- Series inductor of a matching circuit that feeds 20 W at 13.56 MHz to a plasma electrode.
- Inductance: 2.0 to 2.5 µH, not adjustable.
- Board: 1.6 mm thick, its underside 20.5 mm above the coil's axis, which is the datum. The coil is soldered into two 2 mm holes. Seen along the axis with the board on top, one lies 15.8 mm to the right of the axis, the other 15.8 mm to the left and 33.6 mm further along.
- Support: an insulating former inside the coil, 50 mm long, which will be grooved to suit the winding. The coil must go onto it ready-wound.
- Neighbour: a trimmer capacitor 20 mm to one side of the axis.
- Voltage: up to 810 V peak from end to end before the plasma lights.
- 300 a year.

The inductance and the two board holes settle most of this coil. It is bent from 1.6 mm copper wire and silver-plated.

With the holes 15.8 mm either side of the axis, a mean radius of 15.8 mm lets each leg leave the winding on a straight tangent. Both legs point up only if the winding ends on a half turn; after a whole number of turns the second would point down.

Over 33.6 mm of length, 10.5 turns give 0.394 × 1.58² × 10.5² / (9 × 1.58 + 10 × 3.36) = 2.3 µH, with the sizes in cm. By the same formula 9.5 turns give 1.9 µH and 11.5 give 2.7 µH, both out of range.

The pitch is then 3.2 mm, which leaves 1.6 mm of air between turns for about 810 / 10.5 = 77 V. The outside, 33.2 mm, clears the trimmer by 3.4 mm. The legs are 23.5 mm long from the axis and stand 1.4 mm through the board for soldering.

CAD program (CadQuery, mm):

```python
"""Match coil. Its axis is Z, with the first leg at z = 0; the board lies toward -Y."""

import cadquery as cq

FORMER_ROOT = 30
WIRE = 1.6
COIL_PITCH = 3.2
COIL_TURNS = 10.5
COIL_LEG = 23.5
COIL_R = (FORMER_ROOT + WIRE) / 2

turn = cq.Wire.makeHelix(COIL_PITCH, COIL_PITCH / 2, COIL_R)
half_turn = (
    cq.Workplane("XZ", origin=(COIL_R, 0, 0))
    .circle(WIRE / 2)
    .sweep(cq.Workplane(obj=turn), isFrenet=True)
)
leg = cq.Workplane("XZ", origin=(COIL_R, 0, 0)).circle(WIRE / 2).extrude(COIL_LEG)

coil = leg
for k in range(round(2 * COIL_TURNS)):
    coil = coil.union(
        half_turn.rotate((0, 0, 0), (0, 0, 1), 180 * k).translate((0, 0, k * COIL_PITCH / 2))
    )
coil = coil.union(leg.mirror("YZ").translate((0, 0, COIL_TURNS * COIL_PITCH)))

result = coil
```
